We need a ball cage for a grinder table that is stroked by hand all day. It spaces twelve 16 mm balls in one row between two flat, hardened strips, 16 apart and 700 long. The cage lies on the lower strip in a groove 28 wide, whose end stops are 356 either side of the saddle's middle.

The table travels 254 each way and the balls take the cage along at half that, so at full stroke the load's centre lies 127 from the cage's middle. Every ball must still carry something there, with the load centred on the table. The balls must also stay on the strips.

The groove is oiled, though some grinding dust gets in. Drag counts, because the operator has 25 N at the handle for everything. Quantity: 300 a year.

The ball pattern decides whether the table stays supported at the end of its stroke. Spread evenly over 428 mm, the far balls would lose their load. I put six at each end, 20 apart, from 114 to 214 off the middle. The squares of those distances add up to 337,000 for all twelve, so the farthest ball keeps 1 - 12 x 127 x 214 / 337,000 = 3 % of the mean load. That is little, but it still rolls.

At full stroke the outer ball is 214 + 127 = 341 from the saddle's middle, on a strip that ends at 350. The cage is 450 long and stops 4 short of the end stop.

It is laser cut from 10 mm acetal sheet, which slides easily on oiled steel and needs no tooling. At 10 thick it reaches past the balls' middle, 8 up, so it pushes them at their widest. Pockets of 16.3 let them turn freely, and a width of 27.4 runs loosely in the groove.

CAD program (CadQuery, mm):

```python
"""Flat cage."""

import cadquery as cq

SIDES = (-1, 1)
BALL_D, BALL_COUNT, BALL_STEP, BALL_SPAN, CAGE_L = 16, 12, 20, 428, 450
RACE_W = 28
FLAT_CAGE_T = 10
BALLS = sorted(s * (BALL_SPAN / 2 - k * BALL_STEP) for s in SIDES for k in range(BALL_COUNT // 2))
thickness = FLAT_CAGE_T

cage = (
    cq.Workplane("XY")
    .box(CAGE_L, RACE_W - 0.6, thickness, centered=(True, True, False))
    .edges("|Z")
    .fillet(3)
    .faces(">Z")
    .workplane(origin=(0, 0, thickness))
    .pushPoints([(x, 0) for x in BALLS])
    .hole(BALL_D + 2 * 0.15)
)

result = cage
```
